Background: a hand-set safety prop holds up a vehicle's lift during service. The lift's motor may only run when the prop is fully stowed, and a sensor has to know that.
- The prop turns on a 20 mm steel shaft, by 20 degrees between stowed and set. From 6.8 degrees out of the stowed position its hooks stand in the lift's way.
- The sensor is an inductive M12 with 4 mm range, its axis parallel to the shaft, 36 to one side of it and 41.7 above.
- Moving washers of the lift pass 7.7 from the sensor's face.
- A part that is lost or broken must read as "not stowed".
- Welded steelwork, indoors, no load but its own weight. One per vehicle, 100 a year.

"Lost must read as not stowed" fixes the logic: the vane covers the sensor in the stowed position and leaves it as the prop swings out.

The sensor's axis is 55.1 from the shaft, so the vane is an arm of that length with a round end 10 wide, a little less than the sensor's 12. When the prop swings 20 degrees, the arm's centre line moves 18.8 away from the sensor's axis and its edge is nearly 8 clear of the sensor's rim, so the signal is plain once the prop is set.

On the way there the signal has to drop before the hooks are in the lift's way, and that sets the arm's width. The sensor lets go of the arm at about the point where the arm's edge crosses its axis. With an arm 16 wide, which would cover the whole sensor, that is at asin(8 / 55.1) = 8.3 degrees, 1.5 after the hooks have come into the lift's way, and a prop left unlatched there could read as stowed. The edge of the 10 wide arm crosses at asin(5 / 55.1) = 5.2 degrees, 1.6 before the hooks are in the way, and stowed it still covers most of the sensor at half its range. The angle at which the signal really drops is still to be tried on the first vehicle.

In depth there are 7.7 mm. A 4 mm plate standing 2 from the sensor leaves 1.7 to the washers. It is laser-cut from S355, like the steelwork it joins, with a 20.3 bore that slips over the shaft, and a 32 mm hub to weld round.

The part in CadQuery (millimetres):

```python
"""Prop vane. Covers a sensor while the prop is stowed.

Drawn about the shaft's axis with the arm along +X; in place the arm rises at 49.2 degrees to the sensor.
"""

import math
import cadquery as cq

TUB_TOP = 310
PAD_T = 12
BASE_T = 10
RAIL_AXIS = 52
PAD_TOP = TUB_TOP + PAD_T
BASE_TOP = PAD_TOP + BASE_T
SCREW_Z = BASE_TOP + RAIL_AXIS
PROP_D = 20
PROP_Y = -328
PROP_PLAY = 0.3
PROP_Z = BASE_TOP + PROP_D / 2 + PROP_PLAY
VANE_T, VANE_W, VANE_Y = 4, 10, -364  # an arm 16 wide would hold the signal until the hooks are in the lift's way
PROP_BORE = PROP_D + PROP_PLAY
VANE_L = math.hypot(VANE_Y - PROP_Y, SCREW_Z - PROP_Z)

vane = (
    cq.Workplane("XY")
    .circle(PROP_D / 2 + 6)
    .extrude(VANE_T)
    .moveTo(VANE_L / 2, 0)
    .slot2D(VANE_L + VANE_W, VANE_W)
    .extrude(VANE_T)
    .faces(">Z")
    .workplane(origin=(0, 0, 0))
    .hole(PROP_BORE)
)

result = vane
```
